This cover closes the battery bay in the belly of a robot vacuum cleaner and carries the pack, which weighs 0.4 kg. Count on 40 N when the robot is set down hard. Owners change the pack with a screwdriver.

Heights are from the floor, other places from the robot's middle. The opening is 157 mm wide and runs from 17.3 to 107 mm ahead, with 5 mm corners. Its seat is 12.8 mm up and the belly 10 mm. Beyond a radius of 108 mm the belly rises at 9.8°, and a dish of 29 mm radius, 14.2 mm up at its middle, surrounds each side brush, 101.5 mm out and 92 mm ahead. Keep out of the caster's well, 48.4 mm across and 119.5 mm ahead.

The pack is 149 × 67 mm, centred 57.8 mm ahead, with its underside at 13.3 mm. The chassis offers two 2.3 mm holes, 29.4 mm out and 99.3 mm ahead, with seats at 14.6 mm in wells 9.5 mm across. At the rear edge are two 13 mm slots, 45 mm out, over a floor whose top is at 13.5 mm. A rating label needs a protected place. Yearly need: 100,000.

A flush cover has to hold the pack up and come off with few screws. I mould it in PC-ABS, which is tough enough for a belly that meets sills.

The plate is 2.8 mm thick, from belly to seat, with 0.25 mm of room round its edge. It follows the front ramp and the brush dishes, and is scooped out round the caster. The ribs put the pack's 40 N on the middle 55 mm of the 82 mm between screws and rear edge. That bends the plate with 40 × (82/4 − 55/8) = 545 N·mm, about 3 MPa where the label's field leaves it 2.6 mm thick, and PC-ABS bears that easily.

Two hooks, 12 mm wide, reach 1.2 mm over the chassis floor at the rear, so only the front needs screws. The two screw bosses are 9 mm across. Their heads sit in 6.3 mm recesses with 1.8 mm of plastic above, and stay clear of the floor.

Five ribs, 1.2 mm wide, rise to 13.3 mm and carry the pack along its length. A field of 102 × 69 mm is sunk by 0.2 mm for the label.

The model, in FreeCAD:

```python
"""Battery hatch. The origin is on the floor under the robot's middle; ahead is -y."""

import FreeCAD as App
import Part
from FreeCAD import Vector


def both(*points):
    """Each point on the left and on the right."""
    return [(s * p[0], *p[1:]) for p in points for s in SIDES]


SIDES = (-1, 1)  # left, right
PASS = {2.2: 2.5, 2.6: 2.9, 2.9: 3.2}  # clearance holes for tapping screws, by the screw's size
WALL = 3.5
BELLY = 10  # ground clearance
RAMP_R, RAMP_TOP = 108, 17  # the ramp under the nose
STEP_R = 148.5
BRUSH_AT = (101.5, -92)
DISH_R = 29
DISH_Z = 14.2
CASTER_AT = (0, -119.5)
CASTER_WELL_D = 48.4
HATCH, HATCH_T = (78.5, -107, -17.3), 2.8  # half width, front, rear
HATCH_SCREW, HATCH_BOSS_D, HATCH_BOSS_Z = (29.4, -99.3), 9, 14.6
HATCH_TAB_X, HATCH_TAB_W = 45, 12
LABEL_FIELD = (51, -90, -21)
PACK = (149, 67, 19.5)  # eight 18650 cells side by side
PACK_Y = -57.8
PACK_ROOF = 32.8


def block(x0, x1, y0, y1, z0, z1, r=0):
    """A box between two corners, its upright edges rounded by r."""
    box = Part.makeBox(x1 - x0, y1 - y0, z1 - z0, Vector(x0, y0, z0))
    if r:
        box = box.makeFillet(r, [e for e in box.Edges if e.BoundBox.ZLength > (z1 - z0) / 2])
    return box


def discs(d, places, z0, z1):
    return [Part.makeCylinder(d / 2, z1 - z0, Vector(x, y, z0)) for x, y in places]


def turned(wire, at=(0, 0)):
    """A profile revolved about an upright axis."""
    return Part.Face(wire).revolve(Vector(*at, 0), Vector(0, 0, 1), 360)


def ground(t):
    """The space under the belly, raised by t: flat middle, ramp and a dish for each side brush."""
    profile = [(0, 0), (STEP_R, 0), (STEP_R, RAMP_TOP + t), (RAMP_R, BELLY + t), (0, BELLY + t), (0, 0)]
    space = turned(Part.makePolygon([Vector(r, 0, z) for r, z in profile]))
    dishes = []
    for s in SIDES:
        x, y = s * BRUSH_AT[0], BRUSH_AT[1]
        rim = Vector(x + s * (DISH_R + 1), y, BELLY - 0.5 + t)
        middle = Vector(x + s * 20, y, DISH_Z - 1.2 + t)
        top = Vector(x + s * 10, y, DISH_Z + t)
        lines = Part.makePolygon([top, Vector(x, y, DISH_Z + t), Vector(x, y, 1), Vector(x + s * (DISH_R + 1), y, 1), rim])
        dishes.append(turned(Part.Wire(lines.Edges + [Part.Arc(rim, middle, top).toShape()]), (x, y)))
    return space.multiFuse(dishes).removeSplitter()


def make_hatch():
    half, front, rear = HATCH
    gap = 0.25
    hatch = block(-half + gap, half - gap, front + gap, rear - gap, 5, 30, 5 - gap)
    hatch = hatch.cut(discs(CASTER_WELL_D + 0.2, [CASTER_AT], 5, 30)[0])
    hatch = hatch.common(ground(HATCH_T))
    hatch = hatch.multiFuse(discs(HATCH_BOSS_D, both(HATCH_SCREW), BELLY, HATCH_BOSS_Z)).removeSplitter()
    hatch = hatch.cut(ground(0))
    for hole in discs(6.3, both(HATCH_SCREW), BELLY - 1, HATCH_BOSS_Z - 1.8):
        hatch = hatch.cut(hole)
    for hole in discs(PASS[2.9], both(HATCH_SCREW), BELLY, HATCH_BOSS_Z):
        hatch = hatch.cut(hole)
    half, front, rear = LABEL_FIELD
    hatch = hatch.cut(block(-half, half, front, rear, BELLY - 1, BELLY + 0.2, 1))  # the field for the labels
    y, z = HATCH[2], BELLY + WALL
    tab = [(y - 2, BELLY + 1), (y - 0.25, BELLY + 1), (y - 0.25, z + 0.1), (y + 1.2, z + 0.1), (y + 1.2, z + 1.3), (y - 1.95, z + 1.7)]
    added = []
    for s in SIDES:
        x = s * HATCH_TAB_X - HATCH_TAB_W / 2
        wire = Part.makePolygon([Vector(x, *p) for p in [*tab, tab[0]]])
        added.append(Part.Face(wire).extrude(Vector(HATCH_TAB_W, 0, 0)))
    length = PACK[1] - 12
    for x in (-60, -30, 0, 30, 60):  # ribs under the pack
        added.append(block(x - 0.6, x + 0.6, PACK_Y - length / 2, PACK_Y + length / 2, BELLY + 1, PACK_ROOF - PACK[2]))
    return hatch.multiFuse(added).removeSplitter()


result = make_hatch()
Part.show(result)
```
